Opposite its driven side, each limb servo of a small robot needs a free-turning disc to steady the joint.

Datum: the servo's idler face, on the axis; z outward from the case. Millimetres.

- Servo: a 4.2 stub, 1.5 high, with an M3 thread. The inner ring of the bearing sits on it.
- Bearing: 683ZZ, bore 3, outside 7, width 3. An M3 pan-head screw, head 5.6 across and 2.4 high, holds its inner ring and is driven from outside, after the bearing is in.
- Limb bracket: 1.5 thick, lying at z 5.5. It slides on sideways with an 8.2 wide fork. Its M3 screws stand on a 14 circle.
- Side load: about 22 N, from the 1.27 N·m stall torque over a 58.5 link.
- Quantity: 7,000 a year.

The bearing must run true to the disc, so rim and bearing seat are turned in one set-up. The material is 6061-T6, and the four M3 holes are tapped afterwards.

The bearing sits on the stub, from z 1.5 to 4.5. A 10 mm neck reaches down to its inner end, so the whole width is supported, with a wall of 1.5 mm. The seat is 6.99 mm for a light press, with a small chamfer to start the ring. The load of 22 N asks little of either.

Outside the seat the bore narrows to 6 mm. That leaves a 0.5 mm shoulder against the outer ring, yet the screw's 5.6 mm head passes through and clamps the inner ring. The head ends 0.1 mm below the hub, out of the way of the fork.

The disc is 20 mm across and 3 thick, one diameter of M3 thread. Its rim has a 0.5 mm chamfer for the bracket to slide over, and the hub is 8 mm across.

The part in FreeCAD (millimetres):

```python
"""Idler horn. The origin lies on the axis, 20.25 inside the servo's idler face, and z points into the case: the brief's z 5.5 is -25.75 here."""

import math
import FreeCAD as App
import Part
from FreeCAD import Vector

SHEET = 1.5
M3 = 3
LEAD_IN = 0.5  # chamfer on the cases' edges and the horns' rims, over which the brackets slide on
SERVO_H = 40.5
FACE = SERVO_H / 2
STUB_H = 1.5
RING = 7
DISC_D, DISC_T, HUB_D = 20, 3, 8  # the disc holds one diameter of M3 thread
HORN_FACE = 25.75
IDLER_FACE = -HORN_FACE
HEAD_ROOM = 6  # bore for the centre screw's head
HORN_HOLES = [(RING, 0), (0, RING), (0, -RING), (-RING, 0)]  # standard 25T disc horn: 4 x M3 on a 14 circle
BEARING_D = 7
BEARING_W = 3
IDLER_NECK_D, IDLER_SEAT = 10, BEARING_D - 0.01  # N7 seat
BEARING_Z = -FACE - STUB_H - BEARING_W

IDLER_PROFILE = [(IDLER_SEAT / 2, BEARING_Z + BEARING_W), (IDLER_NECK_D / 2, BEARING_Z + BEARING_W), (IDLER_NECK_D / 2, IDLER_FACE + DISC_T), (DISC_D / 2, IDLER_FACE + DISC_T), (DISC_D / 2, IDLER_FACE),
                 (HUB_D / 2, IDLER_FACE), (HUB_D / 2, IDLER_FACE - SHEET), (HEAD_ROOM / 2, IDLER_FACE - SHEET), (HEAD_ROOM / 2, BEARING_Z), (IDLER_SEAT / 2, BEARING_Z)]
EDGE_BREAK = 0.3


def chamfer_rim(shape, corner, size):
    """Chamfer the circle that the profile's corner (radius, z) sweeps."""
    rim = [e for e in shape.Edges if isinstance(e.Curve, Part.Circle)
           and math.dist((e.Curve.Radius, e.Curve.Center.z), corner) < 0.01]
    return shape.makeChamfer(size, rim)


def disc(profile):
    """A turned horn with its rim and hub chamfered, and four M3 holes on the standard 14 circle."""
    points = [Vector(r, 0, z) for r, z in profile]
    face = Part.Face(Part.makePolygon(points + points[:1]))
    horn = face.revolve(Vector(0, 0, 0), Vector(0, 0, 1), 360)
    for corner, size in ((profile[3], EDGE_BREAK), (profile[4], LEAD_IN), (profile[6], EDGE_BREAK)):
        horn = chamfer_rim(horn, corner, size)
    holes = [Part.makeCylinder(M3 / 2, DISC_T + 2, Vector(x, y, profile[4][1] - 1)) for x, y in HORN_HOLES]
    return horn.cut(holes)


horn = disc(IDLER_PROFILE)
horn = chamfer_rim(horn, IDLER_PROFILE[0], EDGE_BREAK)  # lead-in for the bearing

result = horn
Part.show(result)
```
